This part closes a small robot's gearbox on the wheel side. Datum: midway between the axles on the gearcase's inner face, z outward.

The gearcase ends at z 6. Its outline has lobes of 11 mm radius round the axles, ends at x ±44 and a top at y 29. Three 4.5 mm spigots rise 3 mm from it at (0, 4.6) and (±40, 14.5), for 2.2 mm tapping screws with 4.2 mm heads.

Steel pins of 1.5 mm, already held by the case, end at (±9.85, 13.74, z 11), (±18.51, 8.74, z 12.8) and (±28.37, 10.42, z 14.1). Their gears end at z 9, 10.6 and 12. The third pin can push sideways with about 16 N. Distances between these places differ by up to ±0.14 mm from one moulding to the other.

Axles of 4 mm pass at (±33, 0), with up to 58 N radially at 119 rpm or less; their gears end at z 12. Wheel hubs start at z 14.8, tyres at z 16.4. M3 nuts, 2.4 high, sit across the seam at x ±10, tops at y 26.2. M3 screws from the bridge, which spans the robot above, come down to them through the top, centred on the seam, and end at y 23.

Yearly need: 20,000.

Nine fits compete to place this cover, so I gave them all room. The spigots enter 4.7 mm sockets with about 0.19 mm to spare, and find the cover before the pins do. The six pin seats are 1.65 mm for 1.5 mm pins, a little closer, so they have the last word on its place: with 0.15 mm of room each, any two allow ±0.15 mm in their distance, against ±0.14 mm of scatter, and they still back the pins under load.

It is an ABS moulding, a tray with 1.5 mm walls and its outer face at z 14. Bosses come down to 0.15 mm from each gear and set its end play. The third pin reaches past the face, so a local pad 1.3 mm high keeps a 1 mm floor over its seat. That pad ends at z 15.3, 1.1 mm short of the plane where the tyre begins.

Pads 0.4 mm high lengthen the axle bores to 2.25 mm. At 58 N, with about 1.95 mm bearing after the lead-in, the pressure is 58 / (4 × 1.95) = 7.4 MPa. The bores are greased.

The screw heads sit in counterbores 2.2 mm deep, and half-pockets at the seam close round the nuts.

The model, in build123d:

```python
"""Cover."""

from itertools import accumulate
from math import acos, atan2, cos, degrees, hypot, radians, sin
from build123d import *

PITCH = 10
DRAFT, BORE_DRAFT = 1, -0.55
M3_LOOSE = 3.6
WHEELBASE = 66
MODULE = 0.5
OUTPUT_MODULE = 0.6
PINION_TEETH = 10
WHEEL_TEETH = 30
OUTPUT_TEETH = 28
FAST_W, THIRD_W, OUTPUT_W, GEAR_GAP, END_PLAY, FIRST_LAYER = 1.2, 2.2, 4.2, 0.4, 0.15, 2
LAYERS = list(accumulate((width + GEAR_GAP for width in (FAST_W, FAST_W, THIRD_W)), initial=FIRST_LAYER))
COMPOUND_L, THIRD_L = FAST_W + THIRD_W + 1.5 * GEAR_GAP, THIRD_W + GEAR_GAP + OUTPUT_W
COMPOUND_HUB_L = 3
TRAIN = [("Compound gear", COMPOUND_L + COMPOUND_HUB_L), ("Compound gear", COMPOUND_L + COMPOUND_HUB_L), ("Third gear", THIRD_L)]
PIN_L = 12
PINS_Z = (-1, 0.8, 2.1)
PIN_END_PLAY = 0.2
PIN_SEAT = 1.65
AXLE_BORE = 4.2
LEAD_IN = 0.3
SEAT_LEAD_IN = 0.4
OUTPUT_Z = LAYERS[-1]
CASE_WALL, CASE_SEAM, CASE_T, CASE_EDGE = 1.5, 6, 14, 0.8
CASE_TOP, CASE_TOP_HALF, CASE_SHOULDER, CASE_ARCH_HALF, LOBE_R = 29, 18, 18, 8, 11
MOTOR_AT = (0, 12)
TRAIN_ANGLES = (10, -30)  # motor to first gear, first to second
PIN_BOSS_D, AXLE_BOSS_D, PAD_D, PAD_H = 3.5, 7, 6.5, 0.4
PIN_PAD_D = 4
PIN_PAD_H = 1.3
TAPPING_D = 2.2
TAPPING_HEAD_D = 4.2
CASE_SCREWS = [(0, 4.6), (-40, 14.5), (40, 14.5)]
SPIGOT_D = 4.6
SPIGOT_H = 3
SPIGOT_PLAY = 0.1
SCREW_BOSS_D = 7
SCREW_SEAT = 11.8
TRAP_W, TRAP_H, TRAP_DEPTH, TRAP_WALL, TRAP_ROOF = 5.7, 2.6, 3.4, 1.2, 2.8  # captive ISO 4032 M3 nuts under the bridge
BRIDGE_X = PITCH
Z = Vector(0, 0, 1)


def polar(length, angle):
    return Vector(length * cos(radians(angle)), length * sin(radians(angle)))


def heading(v):
    return degrees(atan2(v.Y, v.X))


def apex(a, from_a, b, from_b):
    """The point at these distances from a and b, on the left of the way from a to b."""
    base = (b - a).length
    return a + polar(from_a, heading(b - a) + degrees(acos((from_a**2 + base**2 - from_b**2) / (2 * from_a * base))))


def level(z):
    return Plane.XY.offset(z)


def both(*points):
    """The points and their mirror images across the middle of the gearbox."""
    return [(end * x, y) for end in (-1, 1) for x, y, *_ in map(tuple, points)]


def posts(places, d, z0, z1, mode=Mode.ADD, draft=DRAFT):
    """Round bosses, or cored holes, d across at z0 and narrowing toward z1."""
    with BuildSketch(level(z0)) as sketch:
        with Locations(*places):
            Circle(d / 2)
    return extrude(sketch.sketch, abs(z1 - z0), dir=Z * (z1 - z0), taper=draft, mode=mode)


def lead_ins(places, d, z, way, size=SEAT_LEAD_IN):
    """45 degree mouths at height z, on holes d across that run from there up (way 1) or down (way -1)."""
    posts(places, d + 2 * size, z, z + way * (size + 0.1), Mode.SUBTRACT, draft=45)


CENTRES, OUTPUT_CENTRES = MODULE * (PINION_TEETH + WHEEL_TEETH) / 2, OUTPUT_MODULE * (PINION_TEETH + OUTPUT_TEETH) / 2
AXLE_AT = Vector(WHEELBASE / 2, 0)
PINS_AT = [Vector(MOTOR_AT) + polar(CENTRES, TRAIN_ANGLES[0])]
PINS_AT.append(PINS_AT[0] + polar(CENTRES, TRAIN_ANGLES[1]))
PINS_AT.append(apex(PINS_AT[1], CENTRES, AXLE_AT, OUTPUT_CENTRES))
TRAP_Y = CASE_TOP - TRAP_ROOF


def case_sketch(z, inset=0):
    """The arched outline: a lobe round each axle, square ends, sloping shoulders and a flat top."""
    end = AXLE_AT.X + LOBE_R
    foot = AXLE_AT + polar(LOBE_R, 180 + degrees(acos(LOBE_R / (AXLE_AT.X - CASE_ARCH_HALF))))
    with BuildSketch(level(z)) as sketch:
        with BuildLine():
            Polyline((0, 0), (CASE_ARCH_HALF, 0), foot)
            ThreePointArc(foot, (AXLE_AT.X, -LOBE_R), (end, 0))
            Polyline((end, 0), (end, CASE_SHOULDER), (CASE_TOP_HALF, CASE_TOP), (0, CASE_TOP))
            mirror(about=Plane.YZ)
        make_face()
        for x, y, radius in ((CASE_ARCH_HALF, 0, 12), (end, CASE_SHOULDER, 3), (CASE_TOP_HALF, CASE_TOP, 8)):
            fillet(sketch.vertices().filter_by(lambda v: hypot(abs(v.X) - x, v.Y - y) < 0.01), radius)
        if inset:
            offset(amount=-inset)
    return sketch.sketch


def shell_half(face):
    """What case and cover share: the tray from the seam to their face, and half of each nut trap."""
    way = 1 if face > CASE_SEAM else -1
    depth, floor = abs(face - CASE_SEAM), face - way * CASE_WALL
    with BuildPart() as part:
        extrude(case_sketch(CASE_SEAM), depth, dir=Z * way, taper=DRAFT)
        fillet(part.edges().group_by(Axis.Z)[-(way > 0)], CASE_EDGE)
        extrude(case_sketch(CASE_SEAM, CASE_WALL), depth - CASE_WALL, dir=Z * way, taper=DRAFT, mode=Mode.SUBTRACT)
        fillet(part.edges().filter_by_position(Axis.Z, floor - 0.01, floor + 0.01), CASE_WALL / 4)
        for end in (-1, 1):
            with BuildSketch(level(floor)):
                with Locations((end * BRIDGE_X, CASE_TOP - 1)):
                    Rectangle(TRAP_W + 2 * TRAP_WALL, TRAP_ROOF + TRAP_H + TRAP_WALL - 1, align=(Align.CENTER, Align.MAX))
            extrude(amount=depth - CASE_WALL, dir=Z * -way, taper=DRAFT)
        with BuildSketch(level(CASE_SEAM)):
            with Locations(*both((BRIDGE_X, TRAP_Y))):
                Rectangle(TRAP_W, TRAP_H, align=(Align.CENTER, Align.MAX))
        extrude(amount=depth - CASE_WALL, dir=Z * way, taper=DRAFT / 2, mode=Mode.SUBTRACT)
        with BuildSketch(level(floor)):
            with Locations(*both((BRIDGE_X, TRAP_Y - TRAP_H / 2))):
                Rectangle(TRAP_WALL, TRAP_H + TRAP_WALL)
        extrude(amount=depth - CASE_WALL - TRAP_DEPTH, dir=Z * -way, taper=DRAFT)
        add(trap_screw_ways(), mode=Mode.SUBTRACT)
    return part.part


def trap_screw_ways():
    """The bridge screws come down in the seam, half in the case and half in the cover."""
    with BuildPart() as part:
        with Locations(*((end * BRIDGE_X, TRAP_Y - 0.5, CASE_SEAM) for end in (-1, 1))):
            Cylinder(M3_LOOSE / 2, 8, rotation=(90, 0, 0))
    return part.part


floor, socket = CASE_T - CASE_WALL, CASE_SEAM + SPIGOT_H
tray = shell_half(CASE_T)
with BuildPart() as part:
    add(tray)
    posts(both(PINS_AT[0], AXLE_AT), PAD_D, CASE_T, CASE_T + PAD_H, draft=20)
    posts(both(PINS_AT[-1]), PIN_PAD_D, CASE_T, CASE_T + PIN_PAD_H, draft=20)
    for at, layer, (piece, length), pin_z in zip(PINS_AT, LAYERS, TRAIN, PINS_Z):
        top = layer + length + END_PLAY
        posts(both(at), PIN_BOSS_D, floor, top, draft=DRAFT / 2)
        posts(both(at), PIN_SEAT, pin_z + PIN_L + PIN_END_PLAY, top, Mode.SUBTRACT, BORE_DRAFT)
        lead_ins(both(at), PIN_SEAT, top, 1)
    top = OUTPUT_Z + OUTPUT_W + END_PLAY
    posts(both(AXLE_AT), AXLE_BOSS_D, floor, top)
    posts(both(AXLE_AT), AXLE_BORE, top, CASE_T + PAD_H, Mode.SUBTRACT, draft=0)
    lead_ins(both(AXLE_AT), AXLE_BORE, top, 1, LEAD_IN)
    posts(CASE_SCREWS, SCREW_BOSS_D, floor, CASE_SEAM)
    posts(CASE_SCREWS, SPIGOT_D + SPIGOT_PLAY, CASE_SEAM, socket, Mode.SUBTRACT, -BORE_DRAFT)
    lead_ins(CASE_SCREWS, SPIGOT_D + SPIGOT_PLAY, CASE_SEAM, 1, LEAD_IN)
    posts(CASE_SCREWS, TAPPING_HEAD_D + 0.6, CASE_T, SCREW_SEAT, Mode.SUBTRACT)
    posts(CASE_SCREWS, TAPPING_D + 0.3, socket, SCREW_SEAT, Mode.SUBTRACT, draft=0)

result = part.part
```
